The motor's 460 V connections need a box, IP54, on the side of the frame. Positions (x, y) are from the middle of the frame's 80 mm square pad; heights are outward from it. Cooling fins leave an 89 mm square free.

The pad has M4 threads at (±25, ±33) and (±28, 0); the last two also hold the terminal board, 45 mm square round (0, -11). Its studs end at height 28.7, with leads bending over them. Motor leads arrive through an 11 x 22 window at (29, -17). A 9 mm earth post at (-28, -17) stands 10 high.

Rubber gaskets, 1.5 mm thick, lie under the box and under its lid; both must stay squeezed to 1.2. The lid takes M4 screws at (±35, ±35).

The supply enters on the left at y = 19 through an M20 x 1.5 gland with a 26 mm collar. Some customers want a spare M20 entry, with lock nut, on the right. 8,000 a year.

The box must seal on two faces and still clamp metal to metal. Round stops, 6.4 mm across and 1.2 mm high, stand through both gaskets, six below and four above. They take the screw load and hold the rubber at 20% squeeze.

It is die cast in A380 with 3 mm walls and a 2.5 mm floor. Inside and outside both widen by one degree towards the lid, so the walls stay even and the core draws out. The body is 36 mm high, which with gasket and stops puts the lid 9.7 mm beyond the stud ends and leaves room to bend leads.

The corner posts are cored 20 mm deep from behind to avoid thick metal. The lid threads are blind, with 4.2 mm left solid between thread hole and core, so no water gets through.

At the gland the wall grows to about 5.5 mm, for more than three turns of thread; 3 mm would give two at most. A 28 mm flat seats its collar. On the right, a round groove leaves a web of 1.0 to 1.4 mm to knock out.

The model, in build123d:

```python
"""Terminal box. Here z = 0 is the underside of its floor, 1.2 mm out from the pad's face."""

from build123d import *

BOX_W = 83
BOX_H = 36
BOX_CORNER = 7
WALL = 2.5
RUBBER = 1.2
LID_SCREWS = 70
GLAND_D, GLAND_Y, GLAND_Z = 20, 19, 19  # cable entry M20 x 1.5
GLAND_SEAT, GLAND_X = 28, BOX_W / 2 - 0.8
KNOCK_OUT_D, KNOCK_OUT_X, KNOCK_OUT_Y = 22, BOX_W / 2 - 2.1, 13
LAND_D = 6.4  # metal stops that stand through the gaskets
BOX_SCREWS = [(x, y) for x in (-25, 25) for y in (-33, 33)]
BOARD_SCREWS = [(-28, 0), (28, 0)]
LEADS = (29, -17)
LEAD_WINDOW = (11, 22, 4)
EARTH = (-28, -17)
EARTH_HOLE = 11
M4_HOLE = 4.5
LID_THREAD = 11
UP = (Align.CENTER, Align.CENTER, Align.MIN)
CUT = Mode.SUBTRACT


def section(*corners):
    """Half section of a round piece; a corner is (r, z) or (r, z, fillet)."""
    with BuildSketch(Plane.XZ) as s:
        Polygon(*[c[:2] for c in corners], align=None)
        for r, z, radius in [c for c in corners if len(c) == 3]:
            fillet(s.vertices().sort_by_distance((r, z))[0], radius)
    return s.sketch


def round_body(d, z0, z1, mode=Mode.ADD):
    with Locations((0, 0, z0)):
        Cylinder(d / 2, z1 - z0, align=UP, mode=mode)


def tapped(d, core, length):
    """Blind thread that runs down from the current places, with its drilled run-out."""
    round_body(d, -length, 0, CUT)
    round_body(core, -length - 2, 0, CUT)


def lid_screws():
    return GridLocations(LID_SCREWS, LID_SCREWS, 2, 2)


def box_opening(gland_pad=False, inset=0):
    """The room between the walls and the four corner posts."""
    walls, posts = BOX_W - 6 - 2 * inset, LID_SCREWS - 9 - 2 * inset
    with BuildSketch() as s:
        with PolarLocations(0, 2, 0, 180):
            Rectangle(walls, posts)
        if gland_pad:
            with Locations((-BOX_W / 2, GLAND_Y)):
                Rectangle(12, GLAND_SEAT, mode=CUT)
        fillet(s.vertices(), 1.4)
    return s.sketch


def break_groove():
    """Groove round the knock-out, a spare entry for an M20 gland and its lock nut."""
    hole, mouth = GLAND_D / 2 + 0.25, KNOCK_OUT_D / 2
    with BuildPart() as p:
        revolve(section((hole - 1, KNOCK_OUT_X), (hole, KNOCK_OUT_X), (mouth, BOX_W / 2), (mouth - 2.5, BOX_W / 2)), Axis.Z)
    return p.part


def box_casting():
    with BuildPart() as p:
        with BuildSketch(Plane.XY.offset(BOX_H)):
            RectangleRounded(BOX_W, BOX_W, BOX_CORNER)
        extrude(amount=-BOX_H, taper=1)
        with BuildSketch(Plane.XY.offset(BOX_H)):
            add(box_opening(gland_pad=True))
        extrude(amount=WALL - BOX_H, taper=1, mode=CUT)
        fillet(p.edges().filter_by_position(Axis.Z, WALL - 0.1, WALL + 0.1), 0.6)
        with lid_screws():  # corner posts cored from behind
            Cone(2.9, 2.3, BOX_H - LID_THREAD - 5, align=UP, mode=CUT)
            round_body(LAND_D, BOX_H, BOX_H + RUBBER)
        with Locations(BOX_SCREWS + BOARD_SCREWS):
            round_body(LAND_D, -RUBBER, 0)
        with BuildSketch():
            with Locations(LEADS):
                RectangleRounded(*LEAD_WINDOW)
            with Locations(EARTH):
                Circle(EARTH_HOLE / 2)
            with Locations(BOX_SCREWS + BOARD_SCREWS):
                Circle(M4_HOLE / 2)
        extrude(amount=WALL, both=True, mode=CUT)
        add(Pos(0, KNOCK_OUT_Y, GLAND_Z) * Rot(Y=90) * break_groove(), mode=CUT)
    return p.part


with BuildPart() as p:
    add(box_casting())
    with Locations((0, 0, BOX_H + RUBBER)), lid_screws():
        tapped(4, 3.3, LID_THREAD)
    with Locations(Pos(0, GLAND_Y, GLAND_Z) * Rot(Y=-90)):
        round_body(GLAND_D, BOX_W / 2 - 8, BOX_W, CUT)
        round_body(GLAND_SEAT, GLAND_X, BOX_W, CUT)

result = p.part
```
